A cupboard in the bed of a machine tool houses a belt drive and an oil pump behind two doors. This is the right one, seen from the front.
- Datum: the bed's front face, the hinge axis 10 mm in front of it, and the top of the lower hinge eye.
- Hinges: 8 mm pins standing 20 mm up from eyes at 0 and 150 mm. The door must lift off by hand.
- Opening to cover: from 26 mm left of the hinge axis to the other door, whose edge is 461 mm left; from 36 mm below to 184 mm above.
- Latch: an 11.92 mm spindle, 423 mm left and 60 mm up. It grips 18 mm of door, and its tongue turns 4.5 mm behind the bed's face.
- A safety switch, 383 mm left and 150 mm up, must be held pressed at 7 mm in front of the bed's face.
- Oil, knocks from boots and trolleys.
- 60 a year.

The door stands at shin height and gets kicked, so I cast it in iron instead of folding it from sheet. Hinge eyes and latch boss then come with the casting, and only three holes are drilled, in a jig.

It is 449 x 244 mm, which laps the opening by 12 mm above and below and leaves 2 mm to the other door. The rim is 13 mm thick and stands 1 mm off the bed, so it shuts without machining. Behind, a recess leaves a 7 mm panel. That brings the door to about 7 kg, light enough to lift off its pins, and the recess floor is just where the switch must be held.

The latch needs 18 mm of grip, more than the rim gives, so a 28 mm boss stands out behind.

It is cast face down in a full mould, which puts the cleanest skin outside. The outer edges are rounded to 8 mm, except along the seam between the doors.

CAD program (CadQuery, mm):

```python
"""Right cupboard door.

Drawn in the machine's own frame: x to the right, y inward, z up. The bed's front face is y = -612,
the hinge axis x = -2, y = -622, and the top of the lower hinge eye z = 90.
"""

import cadquery as cq


def inset(span, by):
    return (span[0] + by, span[1] - by)


FRONT = -612
DRAFT = 1.5  # degrees
CUPBOARD_X, CUPBOARD_SEAM, CUPBOARD_Z = (-882, -12), -462, (42, 286)
CUPBOARD_KNOB = (-425, FRONT - 14, 150)
LATCH_D = 12
LATCH_BOSS = 18
CUPBOARD_DOOR_T = 7
HINGE_X, HINGE_Y, HINGE_HEIGHTS = CUPBOARD_X[1] + 10, FRONT - 10, (90, 240)

edge, seam, face = CUPBOARD_X[1], CUPBOARD_SEAM + 1, CUPBOARD_KNOB[1]
middle_x, middle_z = (seam + edge) / 2, sum(CUPBOARD_Z) / 2

door = (
    cq.Workplane("XZ", origin=(middle_x, FRONT - 1, middle_z))
    .rect(edge - seam, CUPBOARD_Z[1] - CUPBOARD_Z[0])
    .extrude(FRONT - 1 - face)
    .edges("|Y").edges(">X").fillet(28)
    .faces("<Y").edges("not <X").fillet(8)
)

# The recess in the back narrows with the draft
u, v = inset((seam, edge), 45), inset(CUPBOARD_Z, 20)
recess = (
    cq.Workplane("XZ", origin=(middle_x, FRONT, middle_z))
    .placeSketch(cq.Sketch().rect(u[1] - u[0], v[1] - v[0]).vertices().fillet(15))
    .extrude(FRONT - face - CUPBOARD_DOOR_T, taper=DRAFT)
    .faces("<Y").edges().fillet(4)
)
door = door.cut(recess)

# The eyes of two pin hinges, each on a web that reaches into the door
for z in HINGE_HEIGHTS:
    web = cq.Workplane("XY", origin=(HINGE_X - 18, HINGE_Y + 1, z)).box(17, 7, 20, centered=False)
    eye = cq.Workplane("XY", origin=(HINGE_X, HINGE_Y, z)).circle(18 / 2).extrude(20)
    door = door.union(web).union(eye)

latch_boss = cq.Workplane("XZ", origin=CUPBOARD_KNOB).circle(28 / 2).extrude(-LATCH_BOSS)
door = door.union(latch_boss)

# The holes for the hinge pins and the latch
for z in HINGE_HEIGHTS:
    door = door.cut(cq.Workplane("XY", origin=(HINGE_X, HINGE_Y, z)).circle(8.2 / 2).extrude(20))
latch_hole = cq.Workplane("XZ", origin=CUPBOARD_KNOB).circle(LATCH_D / 2).extrude(-LATCH_BOSS)

result = door.cut(latch_hole)
```
